One servo moves both halves of a drone's elevator, and this piece is where its pushrod takes hold, at the inner end of the right half as seen from ahead. Measured outboard from the tailplane's root rib, the elevator's skins begin at 14 mm. They are 0.7 mm thick, with a nose of 5.2 mm radius about the hinge line and a 42 mm chord behind it. A 4 mm steel shaft on the hinge line reaches out to 18.5 mm, is glued in and drives the other half. It has a flat 0.8 mm deep. The pushrod's M2 pivot lies 12 mm outboard and 18 mm below the hinge line, and the rod pushes or pulls with up to 48 N. The elevator turns 20° each way. It lives outdoors, and we need 200 a year.

End cap, lever and shaft socket are best made as one piece, so that the rod's force passes no joint on its way to the shaft. Sintered PA12 allows that without a tool.

The cap continues the elevator's section from 0.5 to 14 mm. A plug 12 mm long then enters the skins, with 0.15 mm all round for glue.

The lever is 2.5 mm thick. It widens from 5.6 mm near the pivot to 15.5 mm at the hinge line, which keeps its bending stress below 10 MPa at 48 N. Its pivot hole is 2.2 mm.

The shaft's bore is 4.4 mm wide and 18.5 mm deep. A raised flat inside it, 0.2 mm clear of the shaft's own, carries the torque to the other half. Sintering holds about 0.3 mm: a bore of 4.1 mm could come out at 3.8 mm and refuse the 4 mm shaft, and the raised flat keeps a reamer out. A bore of 4.4 mm comes out at 4.1 mm or more. A gap-filling epoxy takes up the play, and both halves of the elevator are held in line until it sets, since the shaft can turn several degrees in the dry bore.

The part in build123d (millimetres):

```python
"""Elevator horn."""

import math
from collections import namedtuple
from build123d import *

CUT = Mode.SUBTRACT
FLAP_WALL = 0.7
PLAY = 0.4  # in the shaft's glued bore; sintering holds about 0.3
FIN = [(252, 1260, 1420, 1495, 8), (274, 1180, 1430, 1546, 10), (300, 1160, 1440, 1549, 10.5), (318, 1260, 1445, 1549, 10.5),
       (332, 1338, 1450, 1549, 10.3), (352, 1372, 1455, 1549, 10), (503, 1484, 1516, 1549, 6.5)]
FIN_TOP = FIN[-1][0]
FIN_RIB_Z = 288.5
EDGE = 1.5
JOINER_D = 4
JOINER_HALF = 70
JOINER_FLAT = 0.8
Flap = namedtuple("Flap", "start end chords radii travel tube")
ELEVATOR = Flap(51.5, 388.5, (42, 42), (5.2, 5.2), 20, (8, 7))
RUDDER = Flap(FIN_RIB_Z, FIN_TOP, (44, 30), (5.5, 5.5), 25, (8, 7))
END_GAP = 0.5
ROOT_CAP = 14
CAP_PLUG = 12
RUNNING = 0.25
PIVOT_D, PIVOT_LENGTH = 3, 16
HORN_X = 12
ARM = 18
ARM_THICK = 2.5


def between(a, b, t):
    return a + (b - a) * t


def flap_body(flap, start, end, inset=0):
    """A control surface along its hinge, from start to end as measured from its first rib: a round nose and a wedge."""
    def wire(x):
        t = x / (flap.end - flap.start)
        nose, tail, back = between(*flap.radii, t) - inset, EDGE - inset, between(*flap.chords, t) - EDGE
        sine = (nose - tail) / back
        a, b, c, d = ((x, y + r * sine, side * r * math.sqrt(1 - sine ** 2)) for y, r, side in ((0, nose, 1), (back, tail, 1), (back, tail, -1), (0, nose, -1)))
        return Wire([Edge.make_line(a, b), Edge.make_three_point_arc(b, (x, back + tail, 0), c), Edge.make_line(c, d), Edge.make_three_point_arc(d, (x, -nose, 0), a)])

    return Solid.make_loft([wire(start), wire(end)], ruled=True)


flap = ELEVATOR
horn = -1
keyed = True

with BuildPart() as cap:
    add(flap_body(flap, END_GAP, ROOT_CAP))
    add(flap_body(flap, ROOT_CAP - 1, ROOT_CAP + CAP_PLUG, FLAP_WALL + 0.15))
    if horn:
        with BuildSketch(Plane.YZ.offset(HORN_X)):
            Polygon((-2.8, horn * ARM), (2.8, horn * ARM), (12, 0), (-3.5, 0), align=None)
            with Locations((0, horn * ARM)):
                Circle(2.9)
                Circle(1.1, mode=CUT)
        extrude(amount=ARM_THICK / 2, both=True)
    with BuildSketch(Plane.YZ):
        Circle((JOINER_D + PLAY) / 2 if keyed else (PIVOT_D + RUNNING) / 2)
    extrude(amount=JOINER_HALF - flap.start + 0.5 if keyed else PIVOT_LENGTH, mode=CUT)
    if keyed:
        with Locations((1.5, JOINER_D / 2 - JOINER_FLAT + PLAY / 2, 0)):
            Box(JOINER_HALF - flap.start, 1.5, JOINER_D, align=(Align.MIN, Align.MIN, Align.CENTER))
    if flap is RUDDER:  # a slanted foot for a rudder only; the elevator has none
        with BuildSketch():
            Polygon((1, 6.5), (1, flap.chords[0] - 2), (-16, 6.5), align=None)
        extrude(amount=EDGE, both=True)

result = cap.part
```
